- Deadens the gear noise of a robot's forearm in a television studio. Two pieces close round the arm.
- Datum: the elbow axis, z along the forearm.
- Forearm inside: round, 112 mm radius at z 230 and 99 mm at z 490. Beyond that it becomes a flat-sided fork, about 87 × 97 mm in half-widths at z 620. It is symmetrical about its axis.
- The elbow's own cover ends at z 160, and the forearm rolls against it by −29° to 20°. A flat end panel, 5 mm thick, lies between them, against this part's end. It grips the forearm, and both pieces are zipped to it.
- Beyond z 650 the forearm must stay free, because the camera head swings close to it.
- It must come off without dismantling the arm.
- A strap for two 26 mm cable conduits is sewn to one piece.
- Black, not shiny. 20 a year.

Noise is damped by a soft layer with air behind it, so the sleeve stands off the casting: about 40 mm at the elbow end, narrowing to some 25 mm over the fork. I use 5 mm black cloth quilted on stiff fleece, which holds its shape without a frame. Cloth and fleece are both bought flame-retardant, because a motor and power cables lie under them and plain ones would burn. It is shaped over a pad and trimmed, so it needs no mould.

The section follows what is inside, round at the elbow and squarer toward the fork. Both half-widths are the same on opposite sides, so a single pattern, turned by 180°, makes both halves. They meet in the plane through the forearm's axis, where zips let them off sideways. A zip along each half's elbow end joins it to the end panel, which alone holds the sleeve on the arm.

The sleeve runs from z 176 to z 620. With the 5 mm end panel against it, 11 mm stays free to the elbow's cover as the forearm rolls. The far end stops 30 mm before the zone that must stay free. The zips are sewn on along the edges, and the model below names them without drawing them.

The part in build123d (millimetres):

```python
"""Forearm sleeve."""

import math
from functools import cache
from build123d import *

def between(x=(-600, 600), y=(-600, 600), z=(-600, 1200)):
    return Solid.make_box(x[1] - x[0], y[1] - y[0], z[1] - z[0], Plane((x[0], y[0], z[0])))


QUILT = 5  # black flame-retardant cloth quilted on stiff flame-retardant acoustic fleece: shaped halves and flat gussets
SLEEVE_Z = (176, 620)
SLEEVE = [(150, -158, 158, -158, 158, 2, 0, 0), (230, -160, 160, -160, 160, 2, 0, 0), (330, -148, 148, -150, 150, 2, 0, 0), (380, -140, 140, -143, 143, 2, 0, 0), (450, -140, 140, -146, 146, 2.2, 0, 0),
          (550, -126, 126, -132, 132, 2.8, 0, 0), (650, -114, 114, -122, 122, 3.6, 0, 0)]


def evenly(rows, count):
    """Rows at even steps, on curves that pass through the given ones and never overshoot them."""
    steps = [math.hypot(b[0] - a[0], max(abs(v - u) for u, v in zip(a[1:5], b[1:5]))) for a, b in zip(rows, rows[1:])]
    rates = [[(v - u) / h for u, v in zip(a, b)] for a, b, h in zip(rows, rows[1:], steps)]
    slopes = [rates[0], *([2 * p * q / (p + q) if p * q > 0 else 0 for p, q in zip(a, b)] for a, b in zip(rates, rates[1:])), rates[-1]]
    out = []
    for i in range(count):
        s, k = i * sum(steps) / (count - 1), 0
        while k < len(steps) - 1 and s > steps[k]:
            s, k = s - steps[k], k + 1
        t, h = s / steps[k], steps[k]
        out.append([(1 + 2 * t) * (1 - t) ** 2 * a + t * (1 - t) ** 2 * h * p + t * t * (3 - 2 * t) * b + t * t * (t - 1) * h * q
                    for a, b, p, q in zip(rows[k], rows[k + 1], slopes[k], slopes[k + 1])])
    return out


def rim_points(z, x0, x1, y0, y1, n, x, y, count=48):
    """Points round one row."""
    points = []
    for k in range(count):
        c, s = math.cos(a := (k + count / 8) * 2 * math.pi / count), math.sin(a)
        r = (abs(c) ** n + abs(s) ** n) ** (-1 / n)
        points.append(Vector(x + r * c * (x1 - x if c > 0 else x - x0), y + r * s * (y1 - y if s > 0 else y - y0), z))
    return points


def lofted(rings):
    return Solid.make_loft([Wire([Edge.make_spline(ring, periodic=True, parameters=list(range(len(ring) + 1)))]) for ring in rings])


@cache
def skin_of(rows):
    """Rings of points on a cover, each with its outward normal."""
    fine = evenly(rows, 3 * len(rows) + 3)
    for _ in range(2):
        fine = [fine[0], *([(a + 2 * b + c) / 4 for a, b, c in zip(*fine[k - 1:k + 2])] for k in range(1, len(fine) - 1)), fine[-1]]
    skin = [rim_points(*row) for row in fine]
    return [[(p, (ring[(k + 1) % len(ring)] - ring[k - 1]).cross(high[k] - low[k]).normalized()) for k, p in enumerate(ring)]
            for low, ring, high in zip(skin[:1] + skin, skin, skin[1:] + skin[-1:])]


@cache
def cushion(rows, wall=0):
    """A smooth body through the rows; with a wall, the room that lies evenly so far inside it."""
    rings = [[p - normal * wall for p, normal in ring] for ring in skin_of(rows)]
    for i in (0, -1):
        level = sum(p.Z for p in rings[i]) / len(rings[i])
        rings[i] = [Vector(p.X, p.Y, level) for p in rings[i]]
    return lofted(rings)


def quilted(rows, **limits):
    """The part of a cover that lies within the limits."""
    with BuildPart() as half:
        add(cushion(tuple(rows)))
        add(between(**limits), mode=Mode.INTERSECT)
        add(cushion(tuple(rows), QUILT), mode=Mode.SUBTRACT)
    return half.part


@cache
def make_forearm_sleeve():
    # Zips are sewn on along both straight edges and the elbow end, and are not drawn
    return quilted(SLEEVE, x=(0, 600), z=SLEEVE_Z)


result = make_forearm_sleeve()
```
